The middle tier of an exoskeleton's backpack shell shields hoses and electronics and carries the emergency stop. Datum: floor level below the hip axis; x forward, y left, z up, in mm.
- Neighbouring tiers meet it at z = 1140 and 1354. Their sides lie at y = ±169; their rear walls are at x = −502 below and −504 above.
- Two posts have rear faces at x = −355, with M4 threads at y = ±55, z = 1190 and 1280.
- Hoses inside reach back to x = −470. The front stays open.
- Stop button on the rear at z = 1320: 22 mm panel hole, ring nut 29 across inside.
- A lamp on each side, centred at x = −300, z = 1191: six M3 screws from inside, at 0 and ±55 along and ±16 up, and a lead at the centre.
- Knocks and hard slaps on the button.
- Five a year.

Five shells a year cannot carry a mould, so I print this one in PA12 powder. That also allows deep screw wells inside a closed shape.

The wall is 2 mm and follows the neighbours' outline, with 40 mm rounds at the rear corners. Its edges stop 1 mm short of the lower seam and 0.5 mm short of the upper, so the tiers do not rub.

Four hollow pillars, 15 mm across, run from the rear wall to the posts. Each has a 10 mm well with a 4 mm floor, so ordinary short M4 screws hold the shell and its pull goes straight to the frame.

A slap on the stop button would flex a 2 mm wall. It therefore has a flat 44 mm boss with a 4 mm panel, and a 36 mm recess behind gives room for the ring nut. That alone is not enough, for the boss would hang in the 2 mm wall, 40 mm above the upper pillars. A slap of 300 N would bend the wall there with 12 N m: even shared by its whole 338 mm width that is 53 MPa, and printed PA12 breaks at about 48. So two more 15 mm pillars, solid and without screws, butt on the posts at y = ±55, z = 1320, and two 4 mm ribs run from each to the boss's upper and lower edges. A single rib to its middle would pull the thin ring round the recess oval. Ribs and boss reach forward to x = −492, 22 mm short of the hoses. Each rib carries 75 N over 44 mm; the upper ones are the shallower, 13.6 mm deep at the boss, and bear about 27 MPa.

The lamps' holes are 3.4 mm, with 6 mm for each lead. A shallow groove below each lamp marks a seam line.

CAD program (FreeCAD, mm):

```python
"""Pack middle."""

import math
import FreeCAD as App
import Part
from FreeCAD import Vector

POST_REAR = -355
POST_Y = 55
PACK_SCREWS = {"lower": (1080, 1125), "middle": (1190, 1280), "top": (1448, 1476)}
WALL = 2
CREASE, CREASE_DEPTH = 2.5, 0.8
PACK_PROFILE = [(-60, 1558, 0), (-420, 1542, 60), (-480, 1462, 150), (-517, 1295, 400), (-512, 1175, 300), (-474, 1048, 150), (-412, 966, 60), (-60, 966, 0)]
PACK_SECTION = [(150, 940, 0), (169, 1080, 200), (169, 1445, 60), (128, 1570, 0)]
PACK_FRONT = [(-178, 900, 0), (-178, 1140, 20), (-198, 1175, 60), (-213, 1345, 150), (-190, 1415, 100), (-160, 1477, 60), (-170, 1600, 0)]
PACK_EDGE, PACK_SEAMS, PACK_JOINT = 40, (1140, 1354), -270
PACK_HALF = PACK_SECTION[1][0]
LAMP_AT = (-300, 1191)
LAMP_PLATE = (190, 58)
LAMP_SCREWS = [(x, y) for x in (-55, 0, 55) for y in (-16, 16)]
STOP_BUTTON_Z, STOP_BUTTON_X = 1320, -512
ALONG_X = App.Placement(Vector(0, 0, 0), App.Rotation(Vector(1, 1, 1), 120))
SIDE_VIEW = App.Placement(Vector(0, 0, 0), App.Rotation(Vector(1, 0, 0), 90))  # x forward, y up, z to the wearer's right


def outline(corners):
    """A face through corners (x, y, radius)."""
    points, arcs = [Vector(c[0], c[1], 0) for c in corners], []
    for k, here in enumerate(points):
        back = (points[k - 1] - here).normalize()
        on = (points[(k + 1) % len(points)] - here).normalize()
        radius = corners[k][2]
        if radius:
            half = math.acos(max(-1, min(1, back.dot(on)))) / 2
            run = radius / math.tan(half)
            middle = here + (back + on).normalize() * (radius / math.sin(half) - radius)
            arcs.append((here + back * run, middle, here + on * run))
        else:
            arcs.append((here, None, here))
    edges = []
    for (first, middle, last), following in zip(arcs, arcs[1:] + arcs[:1]):
        if middle is not None:
            edges.append(Part.Arc(first, middle, last).toShape())
        if (following[0] - last).Length > 1e-6:
            edges.append(Part.LineSegment(last, following[0]).toShape())
    return Part.Face(Part.Wire(edges))


def pad(face, z0, z1, on):
    solid = face.translated(Vector(0, 0, z0)).extrude(Vector(0, 0, z1 - z0))
    return solid.transformed(on.toMatrix())


def cylinders(points, d, z0, z1, on):
    """Cylinders along the plane's normal, one at each point."""
    return [Part.makeCylinder(d / 2, z1 - z0, Vector(x, y, z0)).transformed(on.toMatrix()) for x, y in points]


def inset(corners, by):
    """The corners with each edge moved inward by its own distance."""
    points = [Vector(c[0], c[1], 0) for c in corners]
    sense = math.copysign(1, sum(a.cross(b).z for a, b in zip(points, points[1:] + points[:1])))
    ways = [(b - a).normalize() for a, b in zip(points, points[1:] + points[:1])]
    moved = []
    for k, point in enumerate(points):
        turn = ways[k - 1].cross(ways[k]).z * sense
        corner = point + (ways[k] * by[k - 1] - ways[k - 1] * by[k]) * (1 / turn)
        radius = corners[k][2] and max(corners[k][2] - math.copysign(1, turn) * (by[k - 1] + by[k]) / 2, 1.5)
        moved.append((corner.x, corner.y, radius))
    return moved


def pack_body(wall):
    profile = inset(PACK_PROFILE, [wall] * (len(PACK_PROFILE) - 1) + [-wall])
    across = inset(PACK_SECTION + [(-y, z, r) for y, z, r in PACK_SECTION[::-1]], [wall] * 3 + [0] + [wall] * 3 + [0])
    pack = pad(outline(profile), wall - PACK_HALF - 1, PACK_HALF + 1 - wall, SIDE_VIEW)
    # the rims of both sides, except along the open front
    rims = [e for e in pack.Edges if abs(e.CenterOfMass.y) > 1 and e.CenterOfMass.x < -100]
    pack = pack.makeFillet(PACK_EDGE - wall, rims)
    return pack.common(pad(outline(across), -600, 0, ALONG_X))


def pack_tier(bottom, top, screws):
    """One tier of the backpack's shell, open at the front, with four deep wells that reach the posts."""
    points = [(y, z) for y in (-POST_Y, POST_Y) for z in PACK_SCREWS[screws]]
    room = pack_body(WALL).cut(cylinders(points, 15, -600, POST_REAR, ALONG_X))
    shell = pack_body(0).cut(room)
    shell = shell.common(pad(outline(PACK_FRONT + [(-600, 1600, 0), (-600, 900, 0)]), -200, 200, SIDE_VIEW))
    shell = shell.common(Part.makeBox(600, 400, top - bottom, Vector(-600, -200, bottom)))
    shell = shell.cut(cylinders(points, 10, -600, POST_REAR - 4, ALONG_X))
    return shell.cut(cylinders(points, 4.5, -600, POST_REAR, ALONG_X))


def pack_joint(bottom, top):
    """The short upright seam under each lamp."""
    return [
        Part.makeBox(CREASE, CREASE_DEPTH, top - bottom, Vector(PACK_JOINT - CREASE / 2, y, bottom))
        for y in (-PACK_HALF, PACK_HALF - CREASE_DEPTH)
    ]


screws = [(LAMP_AT[0] + x, LAMP_AT[1] + y) for x, y in LAMP_SCREWS]
props = [(way * POST_Y, STOP_BUTTON_Z) for way in (-1, 1)]
ribs = [(y, STOP_BUTTON_Z + z, 0) for y, z in ((-POST_Y, -7), (0, -21.5), (POST_Y, -7), (POST_Y, 7), (0, 21.5), (-POST_Y, 7))]

# two pillars on the posts, and ribs that pass above and below the stop button's recess
support = pad(outline(ribs), -600, STOP_BUTTON_X + 20, ALONG_X)
support = support.cut(pad(outline(inset(ribs, [4] * len(ribs))), -600, STOP_BUTTON_X + 20, ALONG_X))
support = support.fuse(cylinders(props, 15, -600, POST_REAR, ALONG_X)).removeSplitter()
support = support.common(pack_body(WALL / 2))  # ends them within the rear wall

tier = pack_tier(PACK_SEAMS[0] + 1, PACK_SEAMS[1] - 0.5, "middle")
tier = tier.fuse(support).removeSplitter()
tier = tier.cut(cylinders(screws, 3.4, -200, 200, SIDE_VIEW))
tier = tier.cut(cylinders([LAMP_AT], 6, -200, 200, SIDE_VIEW))
tier = tier.cut(pack_joint(PACK_SEAMS[0], LAMP_AT[1] - LAMP_PLATE[1] / 2))
button = [(0, STOP_BUTTON_Z)]
tier = tier.fuse(cylinders(button, 44, STOP_BUTTON_X - 4, STOP_BUTTON_X + 20, ALONG_X)).removeSplitter()
tier = tier.cut(cylinders(button, 36, STOP_BUTTON_X, STOP_BUTTON_X + 20, ALONG_X))
tier = tier.cut(cylinders(button, 22.4, -600, STOP_BUTTON_X, ALONG_X))  # 22 mm panel hole, IEC 60947-5-1

result = tier.removeSplitter()
Part.show(result)
```
